The carriage takes the buyer's load on a linear slide and reaches round a fixed cover to a saddle inside. Heights are from the mounting face, x from the centre plane, z from mid-length.

- Cover, running right through: x ±49, heights 60 to 81, wall 2. It slides in endwise, after the carriage is screwed down.
- Base below: top at height 48.
- Saddle: seats at height 64, x 13.5 to 28 each side; M6 threads at x ±21, z ±33.5; crown at 68 with 4 mm dowels at x 0, z ±20, standing up to 74. Its steps at 49.8 have sealed grease ports at x ±33, z 0, and x +33, z 32.

Room: 140 wide, height 100, length 130. Load: 392 N down and 392 N along the travel at the load face, or 196 N along it, 50 mm higher. The load bolts on and must return to its place. Grease enters from outside, past the cover. The buyer adds a switch flag on the −x side, where the base holds the switches. 1,500 a year.

A closed ring round the cover has no joints to align, and a hollow extrusion gives it in one piece. I use 6063-T6, 110 mm long, with seats, underside, ends and load face milled.

The opening clears the cover by 2 mm. The side walls are 11 mm, the floor under the skirts 8 mm and the webs up to the seats 6 mm. With 196 N a side at x 57 and the web face at 35, the floor sees 196 × 22 / (110 × 8² / 6), about 4 MPa. The thinner webs, their middle at x 32, see more: 196 × 25 / (110 × 6² / 6), about 7 MPa. With 392 N along the travel as well, 31 mm above their foot, one end sees 1 + 6 × 31 / 110, or 2.7 times that: 20 MPa, far below the 170 MPa or so at which 6063-T6 yields.

Four 11 mm holes in the bridge let the M6 screws and their key down to the deck.

The load sits on two strips, 1.5 mm above the bridge, with eight M5 threads and two 5 mm dowel holes. Three M4 nipple holes at height 55 lead through the floor to the ports. An M3 hole in one side takes the flag.

The model, in FreeCAD:

```python
"""Carriage. One hollow extrusion round the cover."""

import math
import FreeCAD as App
import Part
from FreeCAD import Vector

PITCH = {3: 0.5, 4: 0.7, 5: 0.8, 6: 1.0}  # ISO metric coarse
CLEARANCE = {3: 3.4, 4: 4.5, 5: 5.5, 6: 6.6}  # ISO 273 medium
BREAK = 0.3  # chamfer on edges and mouths
LEAD_IN = 0.5  # chamfer on the access holes and the lower outer edges
DRILL_POINT = 118
REAM_STOCK = 0.2
REAM_RUN_OUT = 0.5
DOWEL_SLIP = 4.02
DOWEL_FLOAT = 1  # the second dowel of each pair stands in a slot this much longer than wide
WALL_HEIGHT = 48
FLUTE_WIDTH, FLUTE_DEPTH = 6, 1
COVER_TOP = 81
COVER_WIDTH = 98
SKIRT = 60
CARRIAGE_LENGTH, CARRIAGE_WIDTH = 110, 124
LOAD_FACE, BRIDGE_TOP = 89, 87.5
STRIP, STRIP_FLANK = 10, 2  # its width at half height, and the run of the slope down to the bridge
GAP = 2  # to the cover and the base
STRIP_PITCH, STRIP_THREAD = 22.5, 10  # M5
STRIP_DOWEL, STRIP_DOWEL_DEPTH = 5, 8  # 5 H7 for the load's dowels
STRIP_MOUTH = 0.7
ACCESS_D, ACCESS_X, ACCESS_Z = 11, 21, 33.5
CARRIAGE_FLUTES = (61.5, 82.5)
CARRIAGE_LINE = 66.5
FLAG_HEIGHT, FLAG_Z, FLAG_THREAD = 60.5, -37.5, 6  # M3 for the buyer's switch flag, which the flute keeps from turning
SEAT, DECK = 64, 76  # under and upper side of the deck that lies on the saddle
SEAT_INNER, SEAT_OUTER, WEB = 14, 26.5, 6
SEAT_BORE_DEPTH = 6.5
SEAT_DOWEL_Z = 20
RAIL_X = 33
TOWER_X = 28
CROWN = 68
NIPPLE_HEIGHT = 55  # low enough for its way to stay in the carriage's floor
NIPPLE_D, NIPPLE_LENGTH, NIPPLE_HEAD = 4, 4.5, 0.5  # M4 with a countersunk head
NUT_FEED_Z = 32  # the third nipple, on the +x side
WAY, BRANCH = 2.5, 2  # a nipple's way runs half of WAY past its port; BRANCH is the drilling from there down to the port
CARRIAGE_UNDER = WALL_HEIGHT + GAP
NIPPLE_THREAD = NIPPLE_LENGTH + 1.5
NIPPLE_WAY = CARRIAGE_WIDTH / 2 - RAIL_X + WAY / 2
STRIP_X = (CARRIAGE_WIDTH - STRIP) / 2
SIDES = (-1, 1)
STRIP_TAPS = [(s * STRIP_X, LOAD_FACE, k * STRIP_PITCH) for s in SIDES for k in (-2, -1, 1, 2)]
STRIP_DOWELS = [(s * STRIP_X, LOAD_FACE, 0) for s in SIDES]
FLAG_TAPS = [(-CARRIAGE_WIDTH / 2, FLAG_HEIGHT, FLAG_Z)]
FEEDS = [(-1, 0), (1, 0), (1, NUT_FEED_Z)]  # side and place along the travel of the saddle's three grease ports
NIPPLES = [((s * CARRIAGE_WIDTH / 2, NIPPLE_HEIGHT, z), Vector(s, 0, 0)) for s, z in FEEDS]  # each with the way that it faces


def seat_screws(height):
    return [(s * ACCESS_X, height, t * ACCESS_Z) for s in SIDES for t in SIDES]


def seat_dowels(height):
    return [(0, height, t * SEAT_DOWEL_Z) for t in SIDES]


def feeds(height):
    return [(s * RAIL_X, height, z) for s, z in FEEDS]


def mirrored(half):
    return half + [(-x, h, r) for x, h, r in reversed(half)]


def flute(x, height):
    """A shallow groove with sloping flanks in an upright side."""
    low, high, flank = height - FLUTE_WIDTH / 2, height + FLUTE_WIDTH / 2, 1.5 * FLUTE_DEPTH
    return [(x, low, 0.5), (x - FLUTE_DEPTH, low + flank, 0.5), (x - FLUTE_DEPTH, high - flank, 0.5), (x, high, 0.5)]


def fine_line(x, height):
    return [(x, height - 0.7, 0.4), (x - 0.5, height, 0.4), (x, height + 0.7, 0.4)]


def carriage_section(stock=0):
    side, web, under = CARRIAGE_WIDTH / 2, TOWER_X + 1, CARRIAGE_UNDER - stock
    foot, slope = side - STRIP - STRIP_FLANK / 2, STRIP_FLANK / (LOAD_FACE - BRIDGE_TOP)
    return mirrored([
        (SEAT_INNER, CROWN + 1, 1), (SEAT_INNER, SEAT - stock, stock), (SEAT_OUTER, SEAT - stock, stock),
        (SEAT_OUTER, SEAT + 2, 1), (web, SEAT + 2, 1), (web, under, stock), (side - LEAD_IN - stock, under, stock), (side, CARRIAGE_UNDER + LEAD_IN, 0.5),
        *flute(side, CARRIAGE_FLUTES[0]), *fine_line(side, CARRIAGE_LINE), *flute(side, CARRIAGE_FLUTES[1]),
        (side, LOAD_FACE + stock, stock), (foot + STRIP_FLANK + slope * stock, LOAD_FACE + stock, stock), (foot, BRIDGE_TOP, 0.8)])


def carriage_window():
    """The void that the cover runs through."""
    side, web = COVER_WIDTH / 2 + GAP, TOWER_X + 1 + WEB
    return mirrored([(web - 6, DECK, 3), (web, DECK - 6, 3), (web, SKIRT - GAP, 2), (side, SKIRT - GAP, 1.5), (side, COVER_TOP + GAP, 1.5)])


def sketch_of(corners):
    """A closed outline with its corners rounded."""
    points = [Vector(x, y, 0) for x, y, _ in corners]
    bends = []  # start, middle and end of each corner's arc, or the sharp corner alone
    for i, (point, corner) in enumerate(zip(points, corners)):
        radius = corner[2]
        if not radius:
            bends.append([point])
            continue
        back = (points[i - 1] - point).normalize()
        ahead = (points[(i + 1) % len(points)] - point).normalize()
        half_angle = back.getAngle(ahead) / 2
        run = radius / math.tan(half_angle)
        inward = (back + ahead).normalize()
        middle = point + inward * (radius / math.sin(half_angle) - radius)
        bends.append([point + back * run, middle, point + ahead * run])
    edges = []
    for i, bend in enumerate(bends):
        edges.append(Part.LineSegment(bends[i - 1][-1], bend[0]).toShape())
        if len(bend) == 3:
            edges.append(Part.Arc(*bend).toShape())
    return Part.Face(Part.Wire(edges))


def turned(profile):
    """A half section (radius, z) on the XZ plane, to be revolved about Z."""
    points = [Vector(r, 0, z) for r, z in profile]
    return Part.Face(Part.makePolygon(points + points[:1]))


def holes(piece, places, outward, *steps, mouth=BREAK, exit_mouth=0, blind=False):
    """Cuts stepped holes in the piece. steps: (diameter, depth), from the mouth inward."""
    wall, top = [(steps[0][0] / 2 + mouth, 0)] if mouth else [], mouth
    for d, depth in steps:
        wall += [(d / 2, -top), (d / 2, -depth)]
        top = depth
    r = wall[-1][0]
    if exit_mouth:
        wall[-1:] = [(r, exit_mouth - top), (r + exit_mouth, -top)]
    tip = top + (r / math.tan(math.radians(DRILL_POINT / 2)) if blind else 0)
    drill = turned([(0, 0), *wall, (0, -tip)]).revolve(Vector(0, 0, 0), Vector(0, 0, 1), 360)
    turn = App.Rotation(Vector(0, 0, 1), outward)
    for place in places:
        piece = piece.cut(drill.transformed(App.Placement(Vector(*place), turn).toMatrix()))
    return piece


def drilled_depth(size, thread):
    """A blind tapped hole is drilled three pitches deeper than its thread."""
    return thread + 3 * PITCH[size]


def tapped(piece, places, outward, size, thread, mouth=BREAK):
    return holes(piece, places, outward, (size, thread), (size - PITCH[size], drilled_depth(size, thread)), mouth=mouth, blind=True)


def pilot_drill(d):
    return round(d - REAM_STOCK, 1)


def reamed(piece, places, outward, d, depth, mouth=BREAK):
    return holes(piece, places, outward, (d, depth), (pilot_drill(d), depth + REAM_RUN_OUT), mouth=mouth, blind=True)


def slot_outline(centre, outward, along, width):
    side, tip = along.cross(outward) * (width / 2), along * (width / 2)
    first, last = centre - along * (DOWEL_FLOAT / 2), centre + along * (DOWEL_FLOAT / 2)
    return Part.Wire([
        Part.Arc(first - side, first - tip, first + side).toShape(),
        Part.LineSegment(first + side, last + side).toShape(),
        Part.Arc(last + side, last + tip, last - side).toShape(),
        Part.LineSegment(last - side, first - side).toShape()])


def dowel_slot(piece, place, outward, along, depth):
    centre = Vector(*place)
    slot = Part.Face(slot_outline(centre, outward, along, DOWEL_SLIP)).extrude(outward * -depth)
    mouth = Part.makeLoft([
        slot_outline(centre, outward, along, DOWEL_SLIP + 2 * BREAK),
        slot_outline(centre - outward * BREAK, outward, along, DOWEL_SLIP)], True, True)
    return piece.cut(slot).cut(mouth)


def grease_way(piece, places, outward, d, depth):
    return holes(piece, places, outward, (d, depth), mouth=0, blind=True)


UP = Vector(0, 1, 0)
DOWN = Vector(0, -1, 0)
MOTORWARD = Vector(0, 0, 1)

carriage = sketch_of(carriage_section()).extrude(MOTORWARD * CARRIAGE_LENGTH)
carriage = carriage.cut(sketch_of(carriage_window()).extrude(MOTORWARD * CARRIAGE_LENGTH))
carriage = carriage.translated(MOTORWARD * (-CARRIAGE_LENGTH / 2))
# The four large holes let the seat screws and their key through
carriage = holes(carriage, seat_screws(BRIDGE_TOP), UP, (ACCESS_D, BRIDGE_TOP - DECK + SEAT_BORE_DEPTH), (CLEARANCE[6], BRIDGE_TOP - SEAT), mouth=LEAD_IN)
carriage = tapped(carriage, STRIP_TAPS, UP, 5, STRIP_THREAD, STRIP_MOUTH)
carriage = reamed(carriage, STRIP_DOWELS, UP, STRIP_DOWEL, STRIP_DOWEL_DEPTH, STRIP_MOUTH)
hole, slot = seat_dowels(CROWN + 1)
carriage = holes(carriage, [hole], DOWN, (DOWEL_SLIP, DECK - CROWN - 1))
carriage = dowel_slot(carriage, slot, DOWN, MOTORWARD, DECK - CROWN - 1)
carriage = tapped(carriage, FLAG_TAPS, Vector(-1, 0, 0), 3, FLAG_THREAD, mouth=0)
# From each nipple a way runs in through the floor and down to the saddle's step
for place, outward in NIPPLES:
    carriage = holes(carriage, [place], outward, (NIPPLE_D, NIPPLE_THREAD), (NIPPLE_D - PITCH[NIPPLE_D], NIPPLE_WAY), mouth=NIPPLE_HEAD, blind=True)
carriage = grease_way(carriage, feeds(CARRIAGE_UNDER), DOWN, BRANCH, NIPPLE_HEIGHT - CARRIAGE_UNDER)

result = carriage.removeSplitter()
Part.show(result)
```
